- The face of a robot puppy: it carries eyes, nose button, mouth and their boards, and is what the buyer sees first.
- Datum: the neck's pivot; x sideways, y back, z up. The seam with the back of the head is y = 0, 108 mm wide, from z = 7 to 117. The back's four screws are at (±20, 104) and (±37, 29), in wells that take 4.4 mm posts 2.8 mm past the seam.
- Eyes: ovals of 24 × 37 mm at x = ±31.3, y = -33, z = 70.5, tops leaning in by 19°, on planes that run back 0.72 mm for each mm outward and 0.47 mm for each mm up. Parts behind them have flanges 1.4 mm larger all round. Their holders fix at y = -12.5, 23.5 mm above and below each eye's centre, along its leaning long axis.
- Nose: a 26 × 15 mm button at z = 51 that slides along y, with a flange at y = -56.5.
- Mouth: about 30 × 6 mm at z = 35. Its guide and board fix at y = -47.6, at (±16, 42.5) and (0, 62.5).
- Neck: a 22 mm post, its top leaning 20° forward, with a level plate 32 × 27 × 2 mm at z = 18, from y = -19 to 8.
- No screws visible from the front.
- 100,000 a year.

Everything in the face is fitted from behind, so one shell can carry it all and leave the front clean. It is white ABS with a 2 mm wall, in a cavity with a fine matt texture. The mould pulls forward, and eyes, nose and mouth are shut off in that line, without slides.

- **Eyes:** each opening has a step 1.8 mm behind the face, 0.15 mm larger than the flanges. The parts drop in and can't be pushed out.
- **Nose:** a guide wall, 1.1 to 1.5 mm thick at its rear edge, runs back to the flange, so the button slides straight. A web ties it to the screw post above.
- **Mouth:** two small fangs are left standing in the opening, and cost nothing.
- **Posts:** eleven, all along the pull: four for the back of the head, four for the eyes and three for the muzzle. Their holes run on past the screws to the inside of the skin. With holes of only 8 mm, ten of them would be solid from there to the skin, and 4.6 to 5 mm thick where they meet its 2 mm, and would show as sink marks in the face; hollow, they meet it with walls of about 1.6 to 1.9 mm. In the four posts for the back and the two below the eyes the hole is about 22 to 32 mm deep, where a free 1.7 mm core pin would bend: a 1 mm slot down one side of these posts joins the pin to the core, and a trial must show that their screws still hold. A polished cavity would still show what is left, and the neck's ribs, which are up to 2.3 mm thick there.
- **Neck:** a notch open to the seam takes the post, and two slotted ribs take its plate.
- **Seam:** a 1.2 mm lip lines up the halves.

The model, in CadQuery:

```python
"""Face shell."""

import math
import cadquery as cq

WALL = 2.0
CASE_WALL = 1.6
RIB = 1.4
DRAFT, SKIN_DRAFT = 0.6, 1.5
LIP_H, LIP_PLAY = 1.4, 0.1  # stepped lip between two shells
PILOT = 1.7
POST_D = 4.4
SPIGOT = 1.4
POST_OUT = LIP_H + SPIGOT  # how far the posts for the back of the head reach past the seam
NECK_LEAN = 14
HEAD_TILT = 6
NECK_D = 22
NECK_PLATE, NECK_PLATE_AT, NECK_RIBS_X = (32, 27, 2), (-5.5, 18), 13.5  # in the head
HEAD_OUTLINE = [(0, 7.2), (12, 8.2), (22, 11.2), (32, 15.5), (44, 22.5), (51.5, 32), (54, 45), (54, 62), (52, 77), (47.5, 88), (39, 101), (26, 111.3), (13, 115.8), (0, 117)]
FACE_POLE, FACE_DEPTH = 50, 50
MUZZLE = [(4, 9, 15), (11, 15, 16), (17, 20, 17), (23, 22, 17), (28, 22, 18), (34, 21, 20), (40, 23, 22), (47, 23.5, 22), (54, 20.5, 20), (59, 14, 17), (65, 7.5, 15), (74, 3.5, 14), (95, 2, 16), (118, 0, 16)]  # z, rise, half width
SWELLS = [(35, 37, 15, 14, 4.5), (27, 100, 18, 9, 3), (23, 33, 6, 8, -1.8), (3.5, 28.5, 9, 3.4, 0.9), (4, 23, 9, 3.2, -0.7), (0, 18, 11, 3.6, 0.6)]  # cheek, brow, dimple, lower lip, crease, chin: x, z, half sizes, rise
HEAD_SCREWS = [(20, 104), (37, 29)]
EYE, EYE_SIZE, EYE_LEAN, EYE_SLOPE = (31.3, -33, 70.5), (12, 18.5), 19, (0.72, 0.47)
EYE_STEP, EYE_FLANGE = 1.8, 1.4  # how far the step lies behind the face, and how far the flanges in it reach out
CUP_Y = -12.5
CUP_SCREWS = 23.5
NOSE_Z, NOSE_OUTLINE = 51, [(0, -7.8), (6.5, -5.2), (12, -1), (13, 2.8), (8.5, 6.2), (0, 7)]
NOSE_SEAT_Y = -56.5
MOUTH_Z, MOUTH_HALF, MOUTH_UP, MOUTH_DOWN, FANG = 35.3, 15.3, 2.2, 3.8, (11, 2.4, 2)
MUZZLE_BOARD_AT = (-46, 43.5)
MUZZLE_SCREWS = [(16, 42.5), (-16, 42.5), (0, 62.5)]
FACE_PLANE = cq.Plane.named("XZ")


def sin(angle):
    return math.sin(math.radians(angle))


def cos(angle):
    return math.cos(math.radians(angle))


def tan(angle):
    return math.tan(math.radians(angle))


def toward(at, far, angle):
    return at[0] + far * cos(angle), at[1] + far * sin(angle)


def peg(at, start, end, d, draft=DRAFT):
    """A round post or hole along the face plane's normal, d across at start and widening toward end."""
    length = abs(end - start)
    axis = cq.Plane(FACE_PLANE.toWorldCoords((*at, start)), FACE_PLANE.xDir, FACE_PLANE.zDir * math.copysign(1, end - start))
    return cq.Solid.makeCone(d / 2, d / 2 + length * tan(draft), length).moved(axis.location)


def slab(at, start, end, size, turn=0, draft=DRAFT):
    """A rib or slot along the face plane's normal, of that size at start and widening toward end."""
    grow = 2 * abs(end - start) * tan(draft)
    return (
        cq.Workplane(FACE_PLANE)
        .transformed(rotate=(0, 0, turn), offset=(*at, start))
        .rect(*size)
        .workplane(offset=end - start)
        .rect(*grown(size, grow))
        .loft(ruled=True)
        .val()
    )


def pilot(at, mouth, floor):
    """A drafted hole for a tapping screw."""
    return peg(at, floor, mouth, PILOT - abs(floor - mouth) * tan(DRAFT))


def through(rows, at):
    """The row at a station, on curves that pass through the given rows and never overshoot them."""
    k = min(max(sum(r[0] <= at for r in rows) - 1, 0), len(rows) - 2)
    rate = lambda i, c: (rows[i + 1][c] - rows[i][c]) / (rows[i + 1][0] - rows[i][0])

    def slope(i, c):
        p, q = rate(max(i - 1, 0), c), rate(min(i, len(rows) - 2), c)
        return 2 * p * q / (p + q) if p * q > 0 else 0

    h = rows[k + 1][0] - rows[k][0]
    t = min(max((at - rows[k][0]) / h, 0), 1)
    return [(1 + 2 * t) * (1 - t) ** 2 * rows[k][c] + t * (1 - t) ** 2 * h * slope(k, c) + t * t * (3 - 2 * t) * rows[k + 1][c] + t * t * (t - 1) * h * slope(k + 1, c) for c in range(1, len(rows[0]))]


def fade(t):
    t = min(max(t, 0), 1)
    return 1 - t * t * (3 - 2 * t)


def loop(points):
    """A smooth closed curve through points."""
    way = ((points[1] - points[-1]) * 8 - points[2] + points[-2]) * (1 / 12)
    edge = cq.Edge.makeSpline([*points, points[0]], tangents=[way, way], parameters=list(range(len(points) + 1)), scale=False)
    return cq.Wire.assembleEdges([edge])


def both_sides(half):
    """A closed outline from its right half, which begins and ends on the middle line."""
    return [*half, *[(-x, y) for x, y in half[-2:0:-1]]]


def inset(rings, wall):
    """The contours of a dome, moved inward by a wall's thickness."""
    normal = lambda i, j: (rings[i][(j + 1) % len(rings[i])] - rings[i][j - 1]).cross(rings[i + 1][j] - rings[max(i - 1, 0)][j]).normalized()
    moved = [[p - normal(i, j) * wall for j, p in enumerate(row)] for i, row in enumerate(rings[:-1])]
    crown = rings[-1]
    up = (crown[len(crown) // 4] - crown[0]).cross(crown[len(crown) // 2] - crown[0]).normalized()
    return [[cq.Vector(p.x, p.y, 0) for p in moved[0]], *moved[1:], [p - up * wall for p in crown]]


def dome(rings, wall=0, past=0):
    """A loft through contours, from the rim on the face plane up to a small crown. With wall, the room inside; it runs on past the rim."""
    rings = inset(rings, wall) if wall else rings
    if past:
        rings = [[p - cq.Vector(0, 0, past) for p in rings[0]], *rings]
    return cq.Solid.makeLoft([loop([FACE_PLANE.toWorldCoords(p) for p in row]) for row in rings])


def lip(rings):
    """The plug that stands out of the shell, for the step between two shells."""
    rim = inset(rings, WALL / 2 + LIP_PLAY / 2)[0]
    low, high = -LIP_H + 0.2, 0.3
    outline = loop([FACE_PLANE.toWorldCoords((p.x, p.y, low)) for p in rim])
    return cq.Solid.extrudeLinear(cq.Face.makeFromWires(outline), FACE_PLANE.zDir * (high - low))


def eye_y(x, z):
    return EYE[1] + EYE_SLOPE[0] * (abs(x) - EYE[0]) + EYE_SLOPE[1] * (z - EYE[2])


def face_depth(x, z, reach):
    """How far the face stands before the seam: a dome with muzzle, cheeks and brows, flattened round each eye."""
    rise, half = through(MUZZLE, z)
    swell = rise * math.exp(-abs(x / half) ** 2.4) + sum(h * math.exp(-((s * x - cx) / a) ** 2 - ((z - cz) / b) ** 2) for cx, cz, a, b, h in SWELLS for s in (1, -1))
    rim = math.sqrt(1 - reach ** 2)
    depth = FACE_DEPTH * rim + swell * math.tanh(4 * rim)
    dx, dz = abs(x) - EYE[0], z - EYE[2]
    from_eye = math.hypot((dx * cos(EYE_LEAN) + dz * sin(EYE_LEAN)) / EYE_SIZE[0], (dz * cos(EYE_LEAN) - dx * sin(EYE_LEAN)) / EYE_SIZE[1])
    return depth - (eye_y(x, z) + depth) * fade((from_eye - 1.05) / 0.7) * fade((reach - 0.9) / 0.1)


def head_rings():
    outline = cq.Edge.makeSpline([cq.Vector(*p) for p in HEAD_OUTLINE], tangents=[cq.Vector(1, 0), cq.Vector(-1, 0)], scale=False)
    half = [HEAD_OUTLINE[0], *[outline.positionAt(j / 36).toTuple()[:2] for j in range(1, 36)], HEAD_OUTLINE[-1]]
    rim, pole = [cq.Vector(*p) for p in both_sides(half)], cq.Vector(0, FACE_POLE)
    rings, count = [], 30
    for f in (i / (count - 1) for i in range(count)):
        up = 87 * (0.75 * f + 0.25 * f * f)
        row = [pole + (p - pole) * (cos(up) * (1 - tan(SKIN_DRAFT) * sin(up))) for p in rim]
        rings.append([cq.Vector(p.x, p.y, face_depth(p.x, p.y, cos(up))) for p in row])
    low, high = rings[-1][0], rings[-1][36]
    return [*rings[:-1], [cq.Vector(p.x, p.y, low.z + (high.z - low.z) * (p.y - low.y) / (high.y - low.y)) for p in rings[-1]]]


CUP_POSTS = [toward((EYE[0], EYE[2]), s * CUP_SCREWS, 90 + EYE_LEAN) for s in (1, -1)]


def pairs(points):
    return [(s * x, z) for x, z in points for s in (1, -1)]


def eye_wire(size, behind):
    """An oval of the left eye as seen from the front, on a plane that lies so far behind the eye's slanted plane."""
    centre = (EYE[0], EYE[2])
    points = [toward(toward(centre, size[0] * cos(t), EYE_LEAN), size[1] * sin(t), 90 + EYE_LEAN) for t in range(0, 360, 15)]
    return loop([cq.Vector(x, eye_y(x, z) + behind, z) for x, z in points])


def eye_prism(size, start, end):
    return cq.Solid.makeLoft([eye_wire(size, start), eye_wire(size, end)], True)


def grown(size, by):
    return size[0] + by, size[1] + by


def nose_wire(y, by=0):
    """The nose's outline, grown all round."""
    return loop([cq.Vector(x * (1 + by / 13), y, NOSE_Z + z * (1 + by / 7.4)) for x, z in both_sides(NOSE_OUTLINE)])


def mouth_outline():
    left, right = (-MOUTH_HALF, MOUTH_Z), (MOUTH_HALF, MOUTH_Z)
    return (
        cq.Sketch()
        .arc(left, (0, MOUTH_Z + MOUTH_UP), right)
        .arc(right, (0, MOUTH_Z - MOUTH_DOWN), left)
        .assemble()
        .vertices()
        .fillet(0.5)
        .reset()
    )


def neck_notch():
    """The head's opening for the neck, open toward the seam."""
    lean = NECK_LEAN + HEAD_TILT
    r = (NECK_D + 0.3) / 2
    return (
        cq.Workplane(cq.Plane((0, 0, 0), (1, 0, 0), (0, -sin(lean), cos(lean))))
        .workplane(offset=-5)
        .moveTo(-r, 10)
        .lineTo(-r, 0)
        .threePointArc((0, -r), (r, 0))
        .lineTo(r, 10)
        .close()
        .extrude(21)
        .val()
    )


def neck_ribs():
    return [slab((s * NECK_RIBS_X, 11), 0, 70, (RIB, 22)) for s in (1, -1)]


def neck_slots(depth):
    return [slab((s * NECK_RIBS_X, NECK_PLATE_AT[1]), depth + 0.15, -2, (3, NECK_PLATE[2] + 0.05)) for s in (1, -1)]


SLOTTED = pairs([*HEAD_SCREWS, CUP_POSTS[1]])  # the posts with the deepest holes


def screw_post(at, start):
    """A post whose hole runs on past the screw to the inside of the skin, so that the face doesn't sink there. In a deep one, a slot toward the middle of the face joins the hole's core pin to the core."""
    turn, ends = math.degrees(math.atan2(FACE_POLE - at[1], -at[0])), (start + 40, start - 1)
    cores = [peg(at, *ends, 1.25, 0.25)]  # little draft, as they are long; the room's end cuts them off at the skin
    if at in SLOTTED:
        cores.append(slab(toward(at, 2, turn), *ends, (4, 0.8), turn, 0.25))
    return peg(at, start, 80, POST_D).cut(*cores)


def group(shapes):
    return cq.Workplane().newObject(shapes)


post_end = -MUZZLE_BOARD_AT[0] + CASE_WALL
posts = [(at, -POST_OUT) for at in pairs(HEAD_SCREWS)] + [(at, -CUP_Y) for at in pairs(CUP_POSTS)] + [(at, post_end) for at in MUZZLE_SCREWS]
eye = [eye_prism(EYE_SIZE, -5, 5), eye_prism(grown(EYE_SIZE, EYE_FLANGE + 0.15), EYE_STEP, 4.6)]
rings = head_rings()

room = (
    cq.Workplane(obj=dome(rings, WALL, 3))
    .cut(group([*neck_ribs(), *[screw_post(at, start) for at, start in posts]]))
    .cut(cq.Solid.makeLoft([nose_wire(NOSE_SEAT_Y, 2), nose_wire(-80, 2.7)], True))  # the nose's guide
    .cut(slab(toward(MUZZLE_SCREWS[-1], POST_D / 2, -90), -NOSE_SEAT_Y, 80, (POST_D - 1, 2)))  # a web from the guide to the post above it
)

fangs = (
    cq.Workplane(FACE_PLANE)
    .workplane(offset=52)
    .pushPoints(pairs([(FANG[0], MOUTH_Z + 1.6)]))
    .ellipse(FANG[1] / 2, FANG[2])
    .extrude(25)
)
mouth = cq.Workplane(FACE_PLANE).workplane(offset=52).placeSketch(mouth_outline()).extrude(25).cut(fangs)

nose = cq.Solid.makeLoft([nose_wire(NOSE_SEAT_Y + 1, 0.62), nose_wire(-80, -0.3)], True)
nose_seat = cq.Solid.extrudeLinear(cq.Face.makeFromWires(nose_wire(NOSE_SEAT_Y, 1.6)), cq.Vector(0, 2.5, 0))

face = (
    cq.Workplane(obj=dome(rings))
    .union(group([lip(rings), *[peg(at, -POST_OUT, 1, POST_D) for at in pairs(HEAD_SCREWS)]]))
    .cut(room)
    .cut(group([*eye, *[e.mirror("YZ") for e in eye], mouth.val(), nose]))
    .cut(group([nose_seat, neck_notch(), *neck_slots(NECK_PLATE[1] / 2 - NECK_PLATE_AT[0])]))
    .cut(group([pilot(at, start - 1, start + 8) for at, start in posts]))
)

result = face
```
